Unbalance discs spin at each end of our vibration motor, and this part keeps hands, dust and hose water away from them. We need 6,000 a year.

Measure from the end shield's flat face, z = 0, which is 94 square with R14 corners. A rim on it, 82.6 in diameter and 4 high, carries an O-ring with a 2 mm cord that your part must squeeze by 10 to 30%. Four M6 screws on a 76 square pass through your part into the housing. The discs have a radius of 37.5 and run from z = 8.5 to 64.5. The 12 mm shaft tip ends at z = 78 and can move 0.15 outward. Nothing may extend past z = 99. Fitters take the part off to set the force, and goods fall on it.

The part is a deep closed cup that takes knocks, so it is drawn from 1.2 mm DC01 steel and powder coated. The blank is over twice the cup's diameter, too much for one draw, so it takes three. The holes are pierced afterwards, so that drawing can't distort them.

The bore is 83.2. It slips over the rim with 0.3 a side and clears the discs by 4.1. Where wall meets flange, the inside flares at a radius of 4.2. That curve presses the O-ring into the corner between rim and shield and leaves it about 1.6 of its 2, a squeeze of 19%.

The height is 81, or 79.8 inside, so the shaft tip keeps about 1.5 with its end play taken up. The end is domed at R90, which is stiffer than a flat one. The flange is 93 square, just inside the shield's edge, with 6.6 holes.

The part in FreeCAD (millimetres):

```python
"""Cover."""

from math import sqrt

import FreeCAD as App
import Part
from FreeCAD import Vector

SQUARE, CORNER_R = 94, 14
COVER_SCREW_PITCH = 76
COVER_BORE, COVER_T, COVER_H, COVER_SQUARE = 83.2, 1.2, 81, 93
DOME_R, KNUCKLE_R, FLARE_R = 90, 5, 3
CLEARANCE = {4: 4.5, 6: 6.6}


def corners(along, across):
    return [(i * along / 2, j * across / 2) for i, j in ((1, 1), (-1, 1), (-1, -1), (1, -1))]


COVER_SCREWS = corners(COVER_SCREW_PITCH, COVER_SCREW_PITCH)


def cover_form(wall):
    """All that lies inside the cover's inner face (wall 0) or outer face (wall COVER_T)."""
    r, apex, dome, rim, floor = COVER_BORE / 2 + wall, COVER_H - COVER_T + wall, DOME_R - COVER_T + wall, SQUARE, -10
    shoulder = apex - dome + sqrt(dome**2 - r**2)
    flare = FLARE_R + COVER_T - wall

    top = Vector(0, 0, apex)
    flare_start = Vector(r + flare, 0, wall)
    flare_mid = Vector(r + flare - flare / sqrt(2), 0, wall + flare - flare / sqrt(2))
    flare_end = Vector(r, 0, wall + flare)
    dome_start = Vector(r, 0, shoulder)
    dome_mid = Vector(r / 2, 0, apex - dome + sqrt(dome**2 - (r / 2) ** 2))

    base = Part.makePolygon([top, Vector(0, 0, floor), Vector(rim, 0, floor), Vector(rim, 0, wall), flare_start])
    profile = Part.Wire(
        base.Edges
        + [
            Part.Arc(flare_start, flare_mid, flare_end).toShape(),
            Part.LineSegment(flare_end, dome_start).toShape(),
            Part.Arc(dome_start, dome_mid, top).toShape(),
        ]
    )
    form = Part.Face(profile).revolve(Vector(0, 0, 0), Vector(0, 0, 1), 360)
    knuckle = [e for e in form.Edges if all(abs(v.Z - shoulder) < 1e-4 for v in e.Vertexes)]
    return form.makeFillet(KNUCKLE_R - COVER_T + wall, knuckle)


cover = Part.makeBox(
    COVER_SQUARE, COVER_SQUARE, COVER_H + 1, Vector(-COVER_SQUARE / 2, -COVER_SQUARE / 2, 0)
)
upright = [e for e in cover.Edges if abs(e.tangentAt(e.FirstParameter).z) > 0.9]
cover = cover.makeFillet(CORNER_R - (SQUARE - COVER_SQUARE) / 2, upright)
screw_holes = [Part.makeCylinder(CLEARANCE[6] / 2, COVER_H + 1, Vector(x, y, 0)) for x, y in COVER_SCREWS]

result = cover.cut(screw_holes).common(cover_form(COVER_T)).cut(cover_form(0))
Part.show(result)
```
